Deck of a 1.24 kg indoor quadcopter that bumps walls at 1.5 m/s. Datum: its centre; x left, y aft.

- Motors hang at (±95, ±77): four M3 on a 16 mm circle, 45 degrees off the line to the datum, round an 8 mm relief. Each lifts 9.3 N and turns a propeller of 63.7 mm radius below, which needs air.
- M3 posts: (±95, ±152), (±154.1, ±123.2), (±168.4, ±59), (±35, ±122), (±95, 0), (±165, 0), (±38, ±19).
- M3 electronics: (±23, ±41), (±10, 18), (±10, 38).
- Power socket (0, 72): opening 15.7 x 8.8, M2.5 at x ±10.25.
- Holes: 10 mm at (15, 58), 6.5 mm at (13, 90).
- Straps, 1.2 mm thick, round a 44 mm wide pack: 20 mm wide at y 2, 12 mm wide at y -24 and 28.

No carbon sheet in the shop. 300 a year.

The deck must hold four motors stiffly yet let air through, so it is a skeleton: four rings joined round a solid middle. I rout it from 2.5 mm phenolic laminate, which needs no tool beyond the cutter path.

The rings are bored 143 mm, 7.8 mm clear of the blade tips, and are 8.5 mm wide to take the posts, down to 7 mm beside the windows. Each motor sits on a 24 mm pad, which leaves 2.4 mm outside its screw holes. Two 7.5 mm spokes run to posts and an 11 mm one runs toward the centre. The wide spoke alone would carry 9.3 N x 71.5 mm at 58 MPa, under the laminate's rough 100 MPa.

Windows between the rings save mass; a cross brace is left at the front. The windows' corners are rounded 2 or 3 mm, for the cutter and against cracks. Strap slots are 3.2 mm wide and lie along the pack's sides. A hard wall hit remains the risk for this material.

CAD program (build123d, mm):

```python
"""Upper plate."""

import math
from build123d import *

MOTOR_X, MOTOR_Y = 95, 77
UPPER_T = 2.5
RING_BORE, LOWER_RING_R, UPPER_RING_R, POST_CIRCLE_R = 143, 78.5, 80, 75
END_WAIST, SIDE_WAIST, SIDE_BAR = 130, 168.5, 7
CORNER_ANGLE, SIDE_FOOT_ANGLE = 38, -6.5
END_FOOT = (MOTOR_X, MOTOR_Y + POST_CIRCLE_R)
CORNER_FOOT = (MOTOR_X + POST_CIRCLE_R * math.cos(math.radians(CORNER_ANGLE)), MOTOR_Y + POST_CIRCLE_R * math.sin(math.radians(CORNER_ANGLE)))
SIDE_FOOT = (168.4, 59)
END_POST, INNER_POST = (35, 122), (38, 19)
SPOKE_W, MAIN_SPOKE_W, PAD_D, PAD_RELIEF = 7.5, 11, 24, 8
WINDOW_R = 2
LATTICE_Y, LATTICE_CROSS, LATTICE_BAR, LATTICE_ANGLE = (61, 109), 85, 6, 32
END_SLOT = [(-21, 116), (21, 116), (24, 125), (-24, 125)]
DECK_WINDOW = [(29, 0), (40, -12), (64, 0), (40, 12)]
M3_HOLE = 3.2
M25_HOLE = 2.7
MOTOR_PCD = 16
BOARD_HOLES = [(x, y) for x in (-23, 23) for y in (-41, 41)]
ESC_Y = 28
ESC_HOLES = [(x, y) for x in (-10, 10) for y in (-10, 10)]  # 20 x 20 stack
POWER_Y = 72
POWER_SCREWS = 20.5
POWER_CUTOUT = (15.7, 8.8)
LIGHT_HOLE = (15, 58)
LIGHT_HOLE_D = 10
ANTENNA_AT = (13, 90)
SMA_HOLE = 6.5
PACK_W = 44
PACK_Y = 2
STRAP_T = 1.2
STRAP_SLOT = (3.2, 22)
PAYLOAD_SLOT_L, PAYLOAD_STRAP_PITCH = 14, 52  # for two 12 mm straps round the pack and its load
QUARTERS = [(-1, -1), (1, -1), (1, 1), (-1, 1)]
MOTORS = [(i * MOTOR_X, j * MOTOR_Y) for i, j in QUARTERS]
INWARD = [math.degrees(math.atan2(-y, -x)) for x, y in MOTORS]
FEET = [(i * x, j * y, math.degrees(math.atan2(j * math.sin(math.radians(a)), i * math.cos(math.radians(a)))))
        for i, j in QUARTERS for (x, y), a in ((END_FOOT, 90), (CORNER_FOOT, CORNER_ANGLE), (SIDE_FOOT, SIDE_FOOT_ANGLE))]
INNER_POSTS = [(i * INNER_POST[0], j * INNER_POST[1]) for i, j in QUARTERS]
OUTER_POSTS = ([foot[:2] for foot in FEET] + [(i * END_POST[0], j * END_POST[1]) for i, j in QUARTERS]
               + [(i * x, 0) for i in (-1, 1) for x in (MOTOR_X, SIDE_WAIST - SIDE_BAR / 2)])
POSTS = OUTER_POSTS + INNER_POSTS
MOTOR_HOLES = [(x + MOTOR_PCD / 2 * math.cos(math.radians(a + turn)), y + MOTOR_PCD / 2 * math.sin(math.radians(a + turn)))
               for (x, y), a in zip(MOTORS, INWARD) for turn in (45, 135, 225, 315)]
ESC_MOUNTS = [(x, ESC_Y + y) for x, y in ESC_HOLES]
POWER_MOUNTS = [(i * POWER_SCREWS / 2, POWER_Y) for i in (-1, 1)]


def corners(sketch):
    """The vertices at which a sketch's outline has a kink."""
    found = []
    for vertex in sketch.vertices():
        ways = [edge.tangent_at(t) for edge in sketch.edges() for t in (0, 1) if (edge.position_at(t) - Vector(vertex)).length < 1e-4]
        if len(ways) == 2 and abs(ways[0].dot(ways[1])) < 0.999:
            found.append(vertex)
    return found


def cage_outline(ring_r):
    """Four rings, joined by hollow arcs at the ends and the sides."""
    def hollow_radius(along, across, waist):
        return (along ** 2 + (waist - across) ** 2 - ring_r ** 2) / (2 * (ring_r - waist + across))

    end_r, side_r = hollow_radius(MOTOR_X, MOTOR_Y, END_WAIST), hollow_radius(MOTOR_Y, MOTOR_X, SIDE_WAIST)
    motor = Vector(MOTOR_X, MOTOR_Y)
    end = motor + (Vector(0, END_WAIST + end_r) - motor).normalized() * ring_r
    side = motor + (Vector(SIDE_WAIST + side_r, 0) - motor).normalized() * ring_r
    with BuildSketch() as outline:
        with BuildLine():
            for i in (-1, 1):
                ThreePointArc((-end.X, i * end.Y), (0, i * END_WAIST), (end.X, i * end.Y))
                ThreePointArc((i * side.X, -side.Y), (i * SIDE_WAIST, 0), (i * side.X, side.Y))
            for i, j in QUARTERS:
                ThreePointArc((i * end.X, j * end.Y), (i * MOTOR_X, j * (MOTOR_Y + ring_r)), (i * side.X, j * side.Y))
        make_face()
    return outline.sketch


def side_windows():
    """The three-cornered openings between the rings and the side bars."""
    with BuildSketch() as windows:
        length = SIDE_WAIST - SIDE_BAR - MOTOR_X
        with GridLocations(2 * MOTOR_X + length, 0, 2, 1):
            Rectangle(length, MOTOR_Y + 10)
        with Locations(*MOTORS):
            Circle(LOWER_RING_R, mode=Mode.SUBTRACT)
        fillet(corners(windows), 1.5 * WINDOW_R)
    return windows.sketch


def lattice(end):
    """Four openings round a cross brace, between the rings at the front (-1) or the rear (1)."""
    with BuildSketch() as windows:
        with Locations((0, end * sum(LATTICE_Y) / 2)):
            Rectangle(MOTOR_X, LATTICE_Y[1] - LATTICE_Y[0])
        with Locations(*MOTORS):
            Circle(LOWER_RING_R, mode=Mode.SUBTRACT)
        with Locations((0, end * LATTICE_CROSS)):
            for i in (-1, 1):
                Rectangle(MOTOR_X, LATTICE_BAR, rotation=i * LATTICE_ANGLE, mode=Mode.SUBTRACT)
        fillet(corners(windows), WINDOW_R)
    return windows.sketch


def window(points, turn=0):
    with BuildSketch() as opening:
        Polygon(*points, align=None, rotation=turn)
        fillet(opening.vertices(), WINDOW_R)
    return opening.sketch


with BuildSketch() as ducts:
    with Locations((MOTOR_X, MOTOR_Y)):
        Circle(RING_BORE / 2)
        Circle(PAD_D / 2, mode=Mode.SUBTRACT)
        for (x, y), width in ((END_FOOT, SPOKE_W), (SIDE_FOOT, SPOKE_W), ((0, 0), MAIN_SPOKE_W)):
            Rectangle(POST_CIRCLE_R, width, rotation=math.degrees(math.atan2(y - MOTOR_Y, x - MOTOR_X)), align=(Align.MIN, Align.CENTER), mode=Mode.SUBTRACT)
    fillet(corners(ducts), 1.5 * WINDOW_R)
    mirror(about=Plane.YZ)
    mirror(about=Plane.XZ)
openings = [ducts.sketch, side_windows(), lattice(-1), window(END_SLOT), window(END_SLOT, 180), window(DECK_WINDOW), window(DECK_WINDOW, 180)]
outline = cage_outline(UPPER_RING_R)
with BuildPart() as plate:
    with BuildSketch():
        add(outline)
        add(openings, mode=Mode.SUBTRACT)
        with Locations(*POSTS, *MOTOR_HOLES, *ESC_MOUNTS, *BOARD_HOLES):
            Circle(M3_HOLE / 2, mode=Mode.SUBTRACT)
        with Locations(*MOTORS):
            Circle(PAD_RELIEF / 2, mode=Mode.SUBTRACT)
        with Locations(*[(i * (PACK_W + STRAP_T) / 2, PACK_Y) for i in (-1, 1)]):  # strap slots
            SlotOverall(STRAP_SLOT[1] + 1, STRAP_SLOT[0], rotation=90, mode=Mode.SUBTRACT)
        with Locations((0, PACK_Y)), GridLocations(PACK_W + STRAP_T, PAYLOAD_STRAP_PITCH, 2, 2):  # payload strap slots
            SlotOverall(PAYLOAD_SLOT_L, STRAP_SLOT[0], rotation=90, mode=Mode.SUBTRACT)
        with Locations((0, POWER_Y)):  # XT60E1-M panel cut-out
            RectangleRounded(*POWER_CUTOUT, 1.5, mode=Mode.SUBTRACT)
        with Locations(*POWER_MOUNTS):
            Circle(M25_HOLE / 2, mode=Mode.SUBTRACT)
        with Locations(LIGHT_HOLE):  # way for the light wires
            Circle(LIGHT_HOLE_D / 2, mode=Mode.SUBTRACT)
        with Locations(ANTENNA_AT):  # Wi-Fi antenna
            Circle(SMA_HOLE / 2, mode=Mode.SUBTRACT)
    extrude(amount=UPPER_T)

result = plate.part
```
